- Carries the drive of a robot's last axis from a motor to a bevel gear, through the middle of a rotating tube of 18 mm bore.
- Datum: the bevel gears' common apex, measured back along the shaft.
- Bevel gear: 15 mm bore, keyway 5 wide, its key's middle at 25, the middle of its teeth at 17 and 17 off the axis. A needle bearing for a 15 mm shaft runs directly on this part at 39.5 to 51.5, and the lip of a shaft seal beside it at 51.5 to 54.5.
- Another shaft of 15 mm, at right angles, ends 13 mm from the apex.
- Motor shaft: ends at 394. A coupling of 15 mm bore joins both and is held here by a 6 mm cross pin at 382.5.
- Thrust bearings against the gear and the coupling locate the part endways.
- Torque 8 Nm, 20 Nm at peak; up to 7,000 rpm, in oil.
- 1,000 a year.

Needles and a seal's lip run straight on the surface, so the shaft must be hard and ground. Bought hardened shafting of 15 mm is both already, and only its ends, a keyseat and one cross hole remain to be cut. No shoulder is needed, since gear and coupling take the thrust.

The front end stops 13 mm from the apex, as the other shaft does, so their corners stay more than 7 mm apart. The rear end is at 392, 2 mm clear of the motor's shaft. That makes 379 mm, with 1 mm chamfers.

The gear's push of 20 / 0.017 = 1.2 kN bends the shaft most at the needle bearing, 28.5 mm away: 34 Nm, or about 100 MPa. In torsion the cross hole is the weakest place. Its modulus is about 663 - 225 = 438 mm³, so 20 Nm gives 46 MPa before the notch effect. The keyseat, 3 deep, sees 34 MPa. In the tube, 1.5 mm stays free all round.

The model, in CadQuery:

```python
"""Centre shaft. z = 0 is its rear end, 392 from the bevel gears' apex, and z points toward the apex."""

import cadquery as cq

KEY_5 = (5, 5, 3, 2.3)
KEY_LENGTH = 14
SHIM = 0.5  # behind each mitre gear; picked from 0.1 to 1, by gauging its seat, to give the mounting distance marked on the gear
SPIGOT = 4  # height of every spigot; its recess is 1 deeper
FOREARM = 1200
WRIST_MOTOR_SHAFT = 40
NOSE_X = 770
WRIST_BACK = NOSE_X - SPIGOT
WHEEL_X = {"A4": 860, "A5": 836}
CROSS_PIN = 6
END_ROOM = 2
COUPLING = (32, 46, 37)
AXK1528 = (15, 28, 4)
TUBE_END = WHEEL_X["A5"] - 5 - FOREARM
TOE = 13  # from the apex to the end of a shaft that carries a small mitre gear


def key_shape(key, d, z, length=KEY_LENGTH):
    """A parallel key in the +X side of a shaft, its middle at z."""
    plane = cq.Plane(origin=(d / 2 - key[2], 0, z), xDir=(0, 0, 1), normal=(1, 0, 0))
    return cq.Workplane(plane).slot2D(length, key[0]).extrude(key[1])


CENTRE_START = WRIST_BACK + WRIST_MOTOR_SHAFT + END_ROOM
COUPLED = FOREARM + TUBE_END - AXK1528[2] - SHIM - CENTRE_START  # how far the centre shaft goes into its coupling
PIN_IN = COUPLING[2] - COUPLING[1] + COUPLED
CENTRE_LENGTH = FOREARM - TOE - CENTRE_START
MITRE_KEY = 12  # from a shaft's end to the middle of its mitre gear's key
SHAFT_D = 15

shaft = cq.Workplane("XY").circle(SHAFT_D / 2).extrude(CENTRE_LENGTH).faces("<Z or >Z").edges().chamfer(1)
cross_hole = cq.Workplane("XZ", origin=(0, 0, PIN_IN)).circle(CROSS_PIN / 2).extrude(SHAFT_D / 2 + 0.5, both=True)

result = shaft.cut(key_shape(KEY_5, SHAFT_D, CENTRE_LENGTH - MITRE_KEY)).cut(cross_hole)
```
